An acetal wheel with its acetal bushing turns on a fixed 20 mm stub axle, under water and with grit about, and something must keep it from sliding off the end when the robot is dragged sideways on land with 75 N. From the stub's end face, the wheel's hub and bushing end 0.4 mm further in and cover radii from about 10 to 15 mm; the stub has a pilot hole for a 4.2 mm pan-head screw, head 8 mm across, and round it a ring groove 13 mm deep between radii of 4.3 and 7.4 mm, crossed by a rib 1.8 mm wide. There is 6.5 mm of room beyond the end face, and 240,000 are needed a year.

The turning wheel rubs on this piece and would carry it round, and with it the screw. So the disc must not turn: a ring on its back, 2 mm deep, enters the stub's groove, and a notch of 2.1 mm in that ring fits over the rib. The ring also guides it into place, with 0.3 mm of play all round; the screw, with 0.15 mm in its 4.5 mm hole, centres it.

Acetal slides well in water without grease, but not on itself: the hub and bushing are acetal too, and such a pair wears fast. So the disc must be moulded in unfilled PBT, which runs well on acetal. A plain two-part mould makes it.

The disc is 30 mm across, enough to overlap both bushing and hub, and 2.5 mm thick. With the screw's 3.5 mm head it stays within the 6.5 mm. Pulled with 75 N at about 13 mm radius and held at the head's edge, it bends with 75 x 9 / (25 x 2.5² / 6) = 26 MPa, about half of what PBT bears. The 0.4 mm to the hub stays as end play, so tightening the screw never clamps the wheel.

CAD program (build123d, mm):

```python
"""Retaining disc."""

import math
from build123d import *

WALL = 2.5
BIG = (4.2, 3.3, 4.5, 8.6)
HUB_D = 30


def tan(degrees):
    return math.tan(math.radians(degrees))


def spot(axis, u, v, w):
    """The point w along an axis; u and v are the two other coordinates in the order x, y, z."""
    return Vector({"x": (w, u, v), "y": (u, w, v), "z": (u, v, w)}[axis])


def rect(u0, u1, v0, v1, r=0):
    return [(u0, v0, r), (u1, v0, r), (u1, v1, r), (u0, v1, r)]


def grown(points, by):
    """A closed outline of corners (u, v) or (u, v, radius), moved outward."""
    ring = [Vector(p[0], p[1]) for p in points]
    turn = math.copysign(1, sum(a.cross(b).Z for a, b in zip(ring, ring[1:] + ring[:1])))
    out = []
    for k, p in enumerate(points):
        a, b = (ring[k] - ring[k - 1]).normalized(), (ring[(k + 1) % len(ring)] - ring[k]).normalized()
        moved = ring[k] + Vector(a.Y + b.Y, -a.X - b.X) * (turn * by / (1 + a.dot(b)))
        r = p[2] if len(p) > 2 else 0
        out.append((moved.X, moved.Y, r and max(r + by * math.copysign(1, turn * a.cross(b).Z), 0.3)))
    return out


def closed(corners):
    """A wire through corners, each one point or the three points of an arc."""
    edges = []
    for corner, following in zip(corners, corners[1:] + corners[:1]):
        if len(corner) == 3:
            edges.append(Edge.make_three_point_arc(*corner))
        edges.append(Edge.make_line(corner[-1], following[0]))
    return Wire(edges)


def outline(axis, points, w, grow=0):
    """The sketch of a closed outline with rounded corners."""
    points = grown(points, grow)
    ring, corners = [spot(axis, u, v, w) for u, v, _ in points], []
    for k, (p, (_, _, r)) in enumerate(zip(ring, points)):
        a, b = (ring[k - 1] - p).normalized(), (ring[(k + 1) % len(ring)] - p).normalized()
        half = math.acos(a.dot(b)) / 2
        reach = r / math.tan(half)
        corners.append((p + a * reach, p + (a + b).normalized() * (r / math.sin(half) - r), p + b * reach) if r else (p,))
    return closed(corners)


def prism(axis, points, start, end, draft=0, grow=0, sketch=outline):
    """An outline extruded from start to end; it has its size at start and narrows by the draft."""
    first = sketch(axis, points, start, grow)
    if not draft:
        return Solid.extrude(Face(first), spot(axis, 0, 0, end - start))
    return Solid.make_loft([first, sketch(axis, points, end, grow - abs(end - start) * tan(draft))], ruled=True)


def cut(*features):
    add([solid for feature in features for solid in feature.solids()], mode=Mode.SUBTRACT)


with BuildPart() as disc:
    with BuildSketch(Plane.XZ):
        Polygon((BIG[2] / 2, 0), (4.8, 0), (5, -2), (6.9, -2), (7.1, 0), (HUB_D / 2, 0), (HUB_D / 2, WALL - 0.5), (HUB_D / 2 - 0.5, WALL), (BIG[2] / 2, WALL), align=None)
    revolve(axis=Axis.Z)
    cut(prism("z", rect(4, 8, -1.05, 1.05), -3, 0))  # over the axle's key

result = disc.part
```
